- Upright wall low in a floor dock, one on each side. It closes the front below the latch, carries a bolted strip, and stops the latch's hook in its closed position.
- Datum: the inner face of an upright 6 mm side plate, at floor level; x outward, z up.
- That plate's front edge, x = 0 to 6, is there to weld to, from the floor to z = 174.
- The latch's trough has its underside at z = 174, from x = -5 to 160, also to be welded.
- The hook, 8 mm thick at x = 173, must come to rest at z = 174. It presses down with up to about 250 N.
- The strip covers x = 6 to 204, z = 20 to 87, with M8 screws at x = 102 and 190, z = 54. Its 12 mm slot at x = 73 opens upward from z = 47 and must stay clear.
- The dock's leg stands at x = 252.
- 300 a year, left and right.

One edge does two jobs. The top lies at z = 174, where it is welded under the trough, and runs on past the trough's end to x = 190. There the hook's tail lands on it. On 8 x 4 mm of edge, 250 N is 8 MPa, so 4 mm S235 is ample and no separate stop is needed.

The piece is a flat laser blank, tumbled, then welded and coated with the dock. Being flat, it turns over to serve the other side, so there is one part, not two.

Its lower edge stays 20 mm off the floor, level with the strip's. It spans x = 0 to 210, which backs the whole strip and reaches the side plate's edge for welding. Two 9 mm holes take the M8 screws. The 12 mm slot follows the strip's and runs up to about z = 149. Above the strip, both sides slope inward.

The part in FreeCAD (millimetres):

```python
"""Apron, drawn flat. x counts from the dock's middle, so the brief's x = 0 lies at x = 290 here; y is the brief's z, the height over the floor."""

import FreeCAD as App
import Part
from FreeCAD import Vector

TROUGH_Z = 174
APRON_T = 4
CHEEK_X = 290
STRIP_Z = (20, 87)
STRIP_SCREWS = [(392, 54), (480, 54)]
APRON_SLOT = ((363, 53), (363, 143), 12)
UP = Vector(0, 0, 1)
CLEAR = {3: 3.4, 4: 4.5, 5: 5.5, 6: 6.6, 8: 9, 10: 11}


def outline(corners, z):
    """A face through corners (x, y) at height z."""
    points = [Vector(x, y, z) for x, y in corners]
    return Part.Face(Part.makePolygon(points + points[:1]))


def slot(a, b, width, z):
    """A face with round ends about a and b at height z."""
    a, b = Vector(*a, z), Vector(*b, z)
    along = (b - a).normalize() * (width / 2)
    side = UP.cross(along)
    edges = [
        Part.LineSegment(a + side, b + side).toShape(),
        Part.Arc(b + side, b + along, b - side).toShape(),
        Part.LineSegment(b - side, a - side).toShape(),
        Part.Arc(a - side, a - along, a + side).toShape(),
    ]
    return Part.Face(Part.Wire(edges))


apron = outline([(CHEEK_X, STRIP_Z[0]), (500, STRIP_Z[0]), (500, STRIP_Z[1]), (480, TROUGH_Z), (330, TROUGH_Z), (CHEEK_X, STRIP_Z[1])], -APRON_T / 2).extrude(UP * APRON_T)

# Round every upright edge but the one at the cheek's foot
sharp = Vector(CHEEK_X, STRIP_Z[0], 0)
corners = [e for e in apron.Edges if abs(e.CenterOfMass.z) < 0.01 and e.CenterOfMass.distanceToPoint(sharp) > 1]
apron = apron.makeFillet(4, corners)

for x, z in STRIP_SCREWS:
    apron = apron.cut(Part.makeCylinder(CLEAR[8] / 2, APRON_T, Vector(x, z, -APRON_T / 2)))
apron = apron.cut(slot(*APRON_SLOT, -APRON_T / 2).extrude(UP * APRON_T))

result = apron
Part.show(result)
```
